This is the fastest wheel of a pipette's volume counter: it turns with the setting spindle, shows 0 and 5 alternately, and clicks ten times a turn. The spindle is 5.5 mm across with a flat 1.9 mm from its axis, and must also slide freely through the wheel. Heights are from the wheel's underside. Below lies a 23 mm figure wheel, whose rim offers a seat between radii 10.7 and 11.2 mm. A six-leaf pinion, 6.8 mm off the axis with leaf tips at 3.6 mm radius, reaches up into this wheel; its short leaves end at 1 mm, its long ones at 2.4 mm and its hub at 3.2 mm. It must be advanced a third of a turn at every second click, and kept from rising. A sprung pin with a 2.5 mm ball nose presses down with 2 N at 9.8 mm radius, from a housing 7.3 mm up. Expect 110 N mm of torque and 20,000 wheels a year.

Ten clicks and a carry at every second one mean ten dimples on top and five carrying places inside. Each place is a 1.6 mm notch with a tooth on either side, standing in a relief 1.45 mm high. Above the relief, the smooth 9.4 mm radius bore locks the pinion's long leaves between carries.

The web lies from 3.4 to 6.4 mm, so it holds the pinion down with 0.2 mm of float. Its 3 mm height also gives the spindle's flat a bearing: 110 N mm on a 2 mm lever is 55 N. The bore has 0.05 mm of play, enough to slide while adding little backlash.

The wheel rests on its outer rim, outside the click pin's 9.8 mm radius, so the pin cannot tip it. The dimples are 0.55 mm deep with 30° flanks, which let the ball climb out either way.

Glass-filled PBT keeps its size. A two-part precision mould forms the carry teeth from below and the dimples from above.

CAD program (FreeCAD, mm):

```python
"""Top wheel. It shows 0 and 5 in turn, so it carries five times a turn. Its rim, outside the click pin, rests on the wheels; its web keeps the pinions down"""

import FreeCAD as App
import Part
from FreeCAD import Vector
from math import sqrt

CLICKS = 10
SPINDLE_D = 5.5
FLAT = 1.9
KEY_PLAY = 0.05
WHEEL_R = 11.5
TOP_WHEEL_H = 6.4
WEB_H = 3.4
WHEEL_BORE = 9.4
NOTCH_R = 10.6
NOTCH_W = 1.6
NOTCHES = 20
TRACK = 1.45
CLICK_Y = 9.8
DIMPLE = 0.55

O = Vector(0, 0, 0)
Z = Vector(0, 0, 1)


def carry_slabs(length, width, radius, height):
    """Blocks centred on the given radius, one at each carry."""
    slab = Part.makeBox(length, width, height, Vector(radius - length / 2, -width / 2, 0))
    count = CLICKS // 2
    return [slab.rotated(O, Z, 90 + 360 / NOTCHES + 360 * k / count) for k in range(count)]


def flat_bore(flat, play):
    radius, x = SPINDLE_D / 2 + play, flat + play
    y = sqrt(radius**2 - x**2)
    start, end = Vector(x, -y, WEB_H), Vector(x, y, WEB_H)
    arc = Part.Arc(start, Vector(-radius, 0, WEB_H), end)
    wire = Part.Wire([arc.toShape(), Part.LineSegment(end, start).toShape()])
    return Part.Face(wire).extrude(Vector(0, 0, TOP_WHEEL_H - WEB_H))


# A smooth rim, on which the figures are printed, and the web
profile = [
    (0, WEB_H),
    (WHEEL_BORE, WEB_H),
    (WHEEL_BORE, 0),
    (WHEEL_R - 0.2, 0),
    (WHEEL_R, 0.2),
    (WHEEL_R - 0.06, TOP_WHEEL_H - 0.2),
    (WHEEL_R - 0.25, TOP_WHEEL_H),
    (0, TOP_WHEEL_H),
    (0, WEB_H),
]
wheel = Part.Face(Part.makePolygon([Vector(x, 0, z) for x, z in profile])).revolve(O, Z, 360)

# Inside, a pair of teeth stands beside each carry notch
# The half turn puts the cylinder's seam inside a slab, so no face is split
relief = Part.makeCylinder(NOTCH_R, TRACK).rotated(O, Z, 180)
relief = relief.cut(carry_slabs(4, 2.8 * NOTCH_W, NOTCH_R - 0.5, TRACK))
wheel = wheel.cut(relief)
wheel = wheel.cut(carry_slabs(3, NOTCH_W, NOTCH_R - 1.5, 2 * TRACK))
wheel = wheel.cut(flat_bore(FLAT, KEY_PLAY))

vee = Part.Face(Part.makePolygon([
    Vector(0, 1 - CLICK_Y, TOP_WHEEL_H - DIMPLE),
    Vector(DIMPLE * sqrt(3), 1 - CLICK_Y, TOP_WHEEL_H),
    Vector(-DIMPLE * sqrt(3), 1 - CLICK_Y, TOP_WHEEL_H),
    Vector(0, 1 - CLICK_Y, TOP_WHEEL_H - DIMPLE),
])).extrude(Vector(0, -2, 0))
for k in range(CLICKS):
    wheel = wheel.cut(vee.rotated(O, Z, 360 * k / CLICKS))

result = wheel
Part.show(result)
```
